Background: each side of a hand-pushed track trolley is a truss. One long brace runs from the top of its tower down to the bottom chord.

- Tower post: inboard face upright; its top is 725 mm above the rails. The brace's upper edge starts there.
- Chord: top face level, 95 mm above the rails, 25 mm wide. The brace falls at 31°.
- A hollow post 30 mm deep, with 3 mm walls, stands on the brace. Its centre is 778 mm from the tower's inboard face, measured level. Rain that gets into this post must drain.
- Load: 150 N down through that post, and 150 N level at the tower's top.
- The chord has a drain hole under the brace's foot.
- Two level rails and a lower post, 25 mm wide like the chord, are welded against it.
- Make 24 a year, two per trolley.

At 31° the drop to the chord gives a centre line of 1,178 mm. I use 40 x 25 x 3 mm box tube in 6063, as wide as the chord, so that the sides lie flush for welding. The upper end is cut to lie on the upright post and the lower end to lie on the level chord, so each joint closes all round.

Along the brace the load is 150 / cos 31° = 175 N, which is 0.5 MPa on 354 mm². Bending under the post is more: 150 N at 778 mm of a 1,010 mm level span gives 27 N m. That is about 9 MPa with the drain hole taken off, even with no other support.

The post standing on the slope would hold water in its lowest corner. One 8 mm hole in the upper wall, 906 mm down the centre line, sits right in that corner. The water runs on inside the brace and leaves through the chord.

The model, in build123d:

```python
"""Diagonal, laid along x: its centre line starts at 0 on the tower's inboard face, and +y is its upper side.

MAST_X and REAR_POST_X are measured level from the middle of the track, heights from the rail tops.
"""

import math
from collections import namedtuple
from build123d import *

PY = (0, 1, 0)
DOWN = (Align.CENTER, Align.CENTER, Align.MAX)


def sin(angle):
    return math.sin(math.radians(angle))


def cos(angle):
    return math.cos(math.radians(angle))


def tan(angle):
    return math.tan(math.radians(angle))


DRAIN_D = 8
TUBE_W, TUBE_WALL, TUBE_R = 25, 3, 1
DEEP, SLIM, TOWER = 40, 30, 50  # depths of the three tube sizes
CHORD_Z = 75
TOWER_TOP = 725
DECK_Z = CHORD_Z + DEEP / 2
MAST_X = -670
REAR_POST_X = 133
SLOPE = 31
TOWER_IN, REAR_FACE = MAST_X + TOWER / 2, REAR_POST_X + SLIM / 2
DIAGONAL_RISE = DEEP / cos(SLOPE)  # the diagonal's depth, measured upright
DIAGONAL_Z = TOWER_TOP - DIAGONAL_RISE / 2
Tube = namedtuple("Tube", "depth length start end start_bevel end_bevel", defaults=(0, 0, 0, 0))  # mitres in degrees
DIAGONAL = Tube(DEEP, (DIAGONAL_Z - DECK_Z) / sin(SLOPE), -SLOPE, 90 - SLOPE)


def facing(point, out, x_dir=None):
    return Plane(point, x_dir=x_dir, z_dir=out).location


def drill(out, points, d, depth):
    """Holes that enter at points, in a face that looks along out."""
    with Locations(*[facing(p, out) for p in points]):
        Cylinder(d / 2, depth, align=DOWN, mode=Mode.SUBTRACT)


def tube(size):
    """A frame tube along x from 0, its depth along y, with its mitres."""
    with BuildSketch(Plane.YZ.offset(-size.depth)) as section:
        RectangleRounded(size.depth, TUBE_W, TUBE_R)
        Rectangle(size.depth - 2 * TUBE_WALL, TUBE_W - 2 * TUBE_WALL, mode=Mode.SUBTRACT)
    extrude(section.sketch, size.length + 2 * size.depth)
    split(bisect_by=Plane((0, 0, 0), z_dir=(1, -tan(size.start), -tan(size.start_bevel))))
    split(bisect_by=Plane((size.length, 0, 0), z_dir=(-1, tan(size.end), tan(size.end_bevel))))


corner = (REAR_FACE - TUBE_WALL - TOWER_IN - DEEP / 2 * sin(SLOPE)) / cos(SLOPE)
with BuildPart() as member:
    tube(DIAGONAL)
    drill(PY, [(corner - DRAIN_D / 2, DEEP / 2, 0)], DRAIN_D, TUBE_WALL)  # drains the rear post's lowest corner

result = member.part
```
